- Fixed base of a 30 mm pneumatic slide table; holds two air cylinders and carries the guide rail.
- Datum: mounting face z = 0, rear face y = 0, centre plane x = 0 (mm).
- Pistons: 6 mm, at x = ±6.25, z = 5.6, fitted from the front. Seals run from y = 12 to 44.5 and are 6.4 across when free.
- End pieces seal on 7.5 diameter, against shoulders at y = 5 and 53, behind rings for 8 mm bores.
- M3 ports on the right at y = 11 and 51, each feeding both cylinders; M3 suction at y = 59.85.
- Rail: foot 10.44 wide at z = 11.1; M2 screws from below at y = 22.5, 39.5, 56.5.
- Machine bolts at x = 0, y = 11, 31, 51: M4 from below or M3 from above; 2.5 dowels at y = 16.5 and 44.5.
- Stop bracket on the rear face: M2.5 at x = −0.2 and 11.8, z = 2.7 and 8.5.
- Two 4 mm round switches on the left.
- Moving parts pass at z = 12 and y = 63.7, except the plate's 3.8 mm rubbery bumper: with the stop backed off, it strikes the front face at x = 0, z = 5.6.
- Proof pressure 1.05 MPa; 2,000 a year.

The switches need undercut grooves over the whole length, so I take a sawn length of extruded 6063-T6, 31 × 11.7 mm, and mill the rest. The grooves are 4.2 mm round with 3.4 mm mouths that keep a switch in.

The body is 63 mm long, 0.7 mm short of the moving plate.

Each bore opens in steps: 6 mm for the piston, 7.5 mm for the O-ring, 8 mm at the mouth. At the front a 6.6 mm relief, 17.4 mm deep, takes the air holes, so the 6.4 mm piston seal passes them unsqueezed and then meets a cone.

A drilling straight on from either port would break into a mounting hole. The links between the bores therefore sit at y = 7 and 47, 1 mm clear of those holes, with their outer ends plugged.

A seat 0.6 mm deep locates the rail sideways. The bores are reamed last, after every hole that crosses them.

The part in CadQuery (millimetres):

```python
"""Body."""

import math
import cadquery as cq

stroke = 30
edge_break = 0.2
lead_in = 0.3
M1_6, M2, M2_5, M3, M4, M5 = 1.6, 2, 2.5, 3, 4, 5
pitch = {M1_6: 0.35, M2: 0.4, M2_5: 0.45, M3: 0.5, M4: 0.7, M5: 0.8}
clearance_d = {M1_6: 1.8, M2: 2.3, M2_5: 2.8}
counterbore_d = {M2: 4.1, M2_5: 4.8, M3: 6}
drill_point = 140
ream_stock, ream_room = 0.2, 0.6  # a pilot hole is so much smaller and deeper
tap_run_out = 2  # pitches of drilled hole under a blind thread
body_w, body_h = 31, 11.7
body_l = 63  # with room for the clean-room suction chambers
body_chamfer = 0.4
seat_w, seat_z = 10.5, 11.1
top_flute_x, top_flute_w, top_flute_depth = 8, 3, 0.6
base_flute_x, base_flute_w, base_flute_depth = 7.5, 5, 0.6
sensor_x, sensor_d, sensor_mouth, sensor_pitch = -13.2, 4.2, 3.4, 5.2  # grooves for 4 mm round switches
pin_hole_xs, pin_hole_y, pin_hole_d = (-4, 1.5), 2.5, 1.3
pin_hole_depth = 0.8
mount_ys = (11, 31, 51)
mount_thread_l = 8  # M4 from below, or M3 through from above
dowel_d, dowel_depth, dowel_slot_l = 2.5, 2.5, 3.5  # for ISO 2338 dowels
base_dowel_y, base_slot_y = 44.5, 16.5
bore_d, bore_x, bore_z = 6, 6.25, 5.6
recess_d = 8
rear_recess_l, front_recess_l = 2.7, 5.2  # the O-rings are 7.9 across as they pass
gland_d, rear_gland_l, front_gland_l = 7.5, 5, 10  # where the O-rings seal; depths from the end faces
relief_d, relief_l = 6.6, 17.4  # takes the front air holes; the piston seal is 6.4 across as it passes
gland_lead, bore_lead, seal_lead_angle = 0.2, 0.25, 60
ring_groove_d, ring_groove_w, ring_land = 8.4, 0.5, 0.7  # ANSI B27.7 3BM1-8
ring_t = 0.4
ring_play = 0.2  # end play of cap, cover and support behind their ring
ring_inner = ring_land + ring_t + ring_play
port_ys = (11, 51)  # extend, retract
port_depth, orifice_d = 3.5, 1
passage_ys, passage_d = (7, 47), 2  # cross drillings that join the two bores
passage_l = 19.3
plug_d, plug_grip, plug_seat_l = 2.5, 0.03, 2.5  # balls pressed in with anaerobic sealant
piston_y = 12
piston_l = 3
magnet_l = 2
carrier_flange = 0.8
hub_l = magnet_l + 0.2
bumper_t = 1
cover_flange_l = 5
shoulder_y = piston_y + piston_l + hub_l + carrier_flange
cover_y = shoulder_y + bumper_t + stroke
nose_l = body_l - front_gland_l - cover_y
cover_l = nose_l + cover_flange_l
support_y = cover_y + cover_l
support_l = body_l - ring_inner - support_y
suction_y = support_y + support_l / 2
centre_y = 17
centre_l = 45
centre_pitch = 17
centre_head_depth = 2.5
centre_mid = centre_y + centre_l / 2
centre_holes = (-centre_pitch, 0, centre_pitch)
bracket_screw_xs, bracket_screw_rise = (-0.2, 11.8), 5.8
bracket_screws = [(x, bore_z + s * bracket_screw_rise / 2) for x in bracket_screw_xs for s in (-1, 1)]
bracket_thread_l = 3.7
sides = (-1, 1)
bore_xs = [s * bore_x for s in sides]
TOP = cq.Workplane("XY", origin=(0, 0, seat_z))
BASE = cq.Workplane("YX")  # local x runs along the body
REAR = cq.Workplane("XZ")
RIGHT = cq.Workplane("YZ", origin=(body_w / 2, 0, 0))


def tap_drill(thread):
    return round(thread - pitch[thread], 2)


def point_l(d):
    return d / 2 / math.tan(math.radians(drill_point / 2))


def seal_lead_l(width):
    return width / math.tan(math.radians(seal_lead_angle / 2))


def turned(steps):
    """A round cutter that goes down from the origin, from its (radius, depth) steps."""
    points = [(0, 0)] + [(r, -depth) for r, depth in steps]
    return cq.Workplane("XZ").polyline(points).close().revolve(360, (0, 0, 0), (0, 1, 0)).val()


def drilled_hole(d, depth):
    return turned([(d / 2, 0), (d / 2, depth), (0, depth + point_l(d))])


def stepped_hole(d, depth, drill_d, drill_depth):
    return turned([
        (d / 2, 0),
        (d / 2, depth),
        (drill_d / 2, depth),
        (drill_d / 2, drill_depth),
        (0, drill_depth + point_l(drill_d)),
    ])


def tapped_hole(thread, depth):
    return stepped_hole(thread, depth, tap_drill(thread), depth + tap_run_out * pitch[thread])


def reamed_hole(d, depth):
    return stepped_hole(d, depth, round(d - ream_stock, 1), depth + ream_room)


def bore_end(recess_l, gland_l):
    """Steps from an end face to the bottom of the gland."""
    return [
        (recess_d / 2 + lead_in, 0),
        (recess_d / 2, lead_in),
        (recess_d / 2, ring_land),
        (ring_groove_d / 2, ring_land),
        (ring_groove_d / 2, ring_land + ring_groove_w),
        (recess_d / 2, ring_land + ring_groove_w),
        (recess_d / 2, recess_l),
        (gland_d / 2 + gland_lead, recess_l),
        (gland_d / 2, recess_l + seal_lead_l(gland_lead)),
        (gland_d / 2, gland_l),
    ]


# The extruded profile: two switch grooves in the left side, two flutes above and two below
groove_zs = [bore_z + s * sensor_pitch / 2 for s in sides]
body = (
    cq.Workplane("XY")
    .box(body_w, body_l, body_h, centered=(True, False, False))
    .edges("|Y")
    .chamfer(body_chamfer)
    .copyWorkplane(REAR)
    .pushPoints([(sensor_x, z) for z in groove_zs])
    .circle(sensor_d / 2)
    .cutThruAll()
    .pushPoints([(sensor_x - sensor_d / 2, z) for z in groove_zs])
    .rect(sensor_d, sensor_mouth)
    .cutThruAll()
)
for x, w, depth, z, out in (
    (top_flute_x, top_flute_w, top_flute_depth, body_h, 1),
    (base_flute_x, base_flute_w, base_flute_depth, 0, -1),
):
    radius = w * w / (8 * depth) + depth / 2
    body = (
        body.copyWorkplane(REAR)
        .pushPoints([(s * x, z + out * (radius - depth)) for s in sides])
        .circle(radius)
        .cutThruAll()
    )

# Rail seat
body = body.cut(TOP.box(seat_w, body_l, body_h, centered=(True, False, False), combine=False))
body = body.edges(cq.selectors.NearestToPointSelector((0, 0, seat_z))).chamfer(edge_break)
pin_hole = drilled_hole(pin_hole_d, pin_hole_depth)
body = (
    body.copyWorkplane(TOP)
    .pushPoints([(x, pin_hole_y) for x in pin_hole_xs])
    .cutEach(lambda loc: pin_hole.moved(loc), True)
)

# Bores, with a gland, a recess and a retaining ring groove at each end
# The pistons go in and out at the front
relief_y = body_l - relief_l
bore = turned(
    bore_end(rear_recess_l, rear_gland_l)
    + [
        (bore_d / 2, rear_gland_l),
        (bore_d / 2, relief_y - seal_lead_l(bore_lead)),
        (bore_d / 2 + bore_lead, relief_y),
        (relief_d / 2, relief_y),
        (relief_d / 2, body_l - front_gland_l),
    ]
    + [(r, body_l - depth) for r, depth in reversed(bore_end(front_recess_l, front_gland_l))]
    + [(0, body_l)]
)
body = (
    body.copyWorkplane(REAR)
    .pushPoints([(x, bore_z) for x in bore_xs])
    .cutEach(lambda loc: bore.moved(loc), True)
)

# Air ports, plugged cross drillings and the suction port
ports = [(y, bore_z) for y in port_ys]
passages = [(y, bore_z) for y in passage_ys]
suction = [(suction_y, bore_z)]
port_thread = tapped_hole(M3, port_depth)
plug_seat = reamed_hole(plug_d - plug_grip, plug_seat_l)
body = (
    body.copyWorkplane(RIGHT)
    .pushPoints(ports + suction)
    .cutEach(lambda loc: port_thread.moved(loc), True)
    .pushPoints(ports)
    .hole(orifice_d, body_w / 2 - bore_x)
    .pushPoints(passages)
    .cutEach(lambda loc: plug_seat.moved(loc), True)
    .pushPoints(passages + suction)
    .hole(passage_d, passage_l)
)

# Mounting holes and dowel seats
dowel_hole = reamed_hole(dowel_d, dowel_depth)
body = (
    body.copyWorkplane(TOP)
    .pushPoints([(0, y) for y in mount_ys])
    .cboreHole(M4, counterbore_d[M3], seat_z - mount_thread_l)
    .copyWorkplane(BASE)
    .pushPoints([(base_dowel_y, 0)])
    .cutEach(lambda loc: dowel_hole.moved(loc), True)
)
body = body.cut(
    cq.Workplane("XY", origin=(0, base_slot_y, 0)).slot2D(dowel_slot_l, dowel_d, 90).extrude(dowel_depth)
)

# Screws of the centre rail and of the bracket
bracket_thread = tapped_hole(M2_5, bracket_thread_l)
body = (
    body.copyWorkplane(BASE)
    .pushPoints([(centre_mid + y, 0) for y in centre_holes])
    .cboreHole(clearance_d[M2], counterbore_d[M2], centre_head_depth)
    .copyWorkplane(REAR)
    .pushPoints(bracket_screws)
    .cutEach(lambda loc: bracket_thread.moved(loc), True)
)

result = body
```
